A diffusion pump's hot jet cap must not face the analyser above it. This part sits in the cool inlet flange, hides the cap and holds the jet stack down through a spring. It must still pass at least 100 l/s of air; a thin opening passes 11.6 l/s per cm².

Measure down from the inlet face. The flange's bore is 52.2 mm wide to a depth of 8 mm. A retaining ring holds the part down, with its underside at 4 mm. Its opening is 49 mm, less two small eyes. Nothing may stand above the inlet face.

The jet cap is 27 mm across at its lip, at 29 mm. It has a shoulder at 12 mm and an 8.4 mm knob up to 5 mm. The spring stands on that shoulder round the knob. It is 11 mm outside and must work at 9 mm length, where it pushes with 12.5 N. The stack may lift 2 mm at most.

Users take the part out for washing. Volume is 1,500 a year, for high vacuum and oil vapour.

The part has to block the view of the jet cap yet leave the gas a wide way round. A skirt, 29.4 mm inside, hangs round the 27 mm jet cap with 1.2 mm of air a side. It ends 1.5 mm below the cap's lip, so the lip is hidden too.

Gas passes through three curved windows outside the skirt, each 8.6 mm wide. Together they open 9.6 cm², which would pass about 111 l/s in thin sheet. Being 4 mm deep, they pass about 0.8 of that, some 89 l/s. The retaining ring's eyes may cost about 2 l/s of this. The windows reach out to a 24.5 mm radius, where the retaining ring's edge would start to cover them. The gas then goes down the 22.5 mm long channel between the skirt and the pump's 52.9 mm wall, which passes about 86 l/s by itself. Windows and channel in a row, with their shared mouth counted once, pass about 60 l/s.

So the part misses the 100 l/s by about 40 l/s, and larger windows alone can't mend that. Nor can a shorter skirt. To hide the lip from the retaining ring's edge, the skirt must reach about 24 mm below the inlet face. That leaves a channel 16 mm long, which passes about 98 l/s by itself, and about 65 l/s in a row with the windows. A skirt round this jet cap can't be relied on for 100 l/s in a 52.2 mm bore.

The brief fixes that bore, so the lead engineer must choose before the part is made. The way to meet the need is to widen the flange and body to a 70 mm bore, with the rim and retaining ring to suit and the windows reaching out to a 33 mm radius round the same skirt. The present KF50 flange can't take that bore, as its seal is only 55 mm inside, so the pump and the analyser both need ISO-K 63 flanges. The fins and the jet stack below the cap must be widened with the body. That passes about 170 l/s, but the first jet and those below it must then be proved against the wider wall. The other way is to keep the KF50 flange and live with about 60 l/s, which only the lead engineer can allow. Until that is settled, the model keeps to the brief's bore, with the 52 mm rim and the windows reaching out to a 24.5 mm radius.

The 52 mm rim is 4 mm high and sits in the bore with 0.1 mm a side. In vacuum that gap carries hardly any heat, so the flange cools the rim mainly through the retaining ring, against which the spring presses it. Aluminium carries the heat to the rim through the three spokes, which are about 3 mm wide at the narrowest.

The spring needs 9 mm, so its pocket rises 1 mm above the rim, under a 16 mm crown. The pocket's roof is 2 mm above the knob and stops the stack's lift. The cap is turned, and its windows are milled.

The model, in build123d:

```python
"""Cold cap. Z runs up from the top of the rim, which lies 4 mm below the inlet face."""

from build123d import *

COLD_RIM_D, COLD_RIM_H, COLD_D, COLD_BORE, COLD_DEEP = 52, 4, 31.4, 29.4, 26.5
CROWN_D, CROWN_H, POCKET_D, POCKET_Z = 16, 2.5, 11.5, 1
WINDOWS, WINDOW_R, WINDOW_W, WINDOW_ARC = 3, 20.2, 8.6, 86


def section(outside, inside=()):
    """Half section from two (radius, height) contours that both run upward."""
    with BuildSketch(Plane.XZ) as half:
        Polygon(*outside, *reversed(inside), align=None)
    return half.sketch


def spaced(count):
    return [360 / count * (i + 0.5) for i in range(count)]


COLD_OUT = [(COLD_D / 2, -COLD_DEEP), (COLD_D / 2, -COLD_RIM_H), (COLD_RIM_D / 2, -COLD_RIM_H), (COLD_RIM_D / 2, 0), (CROWN_D / 2, 0),
            (CROWN_D / 2, CROWN_H)]
COLD_IN = [(COLD_BORE / 2, -COLD_DEEP), (COLD_BORE / 2, -COLD_RIM_H), (POCKET_D / 2, -COLD_RIM_H), (POCKET_D / 2, POCKET_Z)]

with BuildPart() as cap:  # cooled by the wall: hides the hot jet cap from the inlet, and holds the stack down
    revolve(section(COLD_OUT, COLD_IN + [(0, POCKET_Z), (0, CROWN_H)]), Axis.Z)
    with BuildSketch():
        with BuildLine(mode=Mode.PRIVATE):
            arc = CenterArc((0, 0), WINDOW_R, -WINDOW_ARC / 2, WINDOW_ARC)
        for angle in spaced(WINDOWS):
            SlotArc(arc, WINDOW_W, rotation=angle)
    extrude(amount=-COLD_RIM_H, mode=Mode.SUBTRACT)

result = cap.part
```
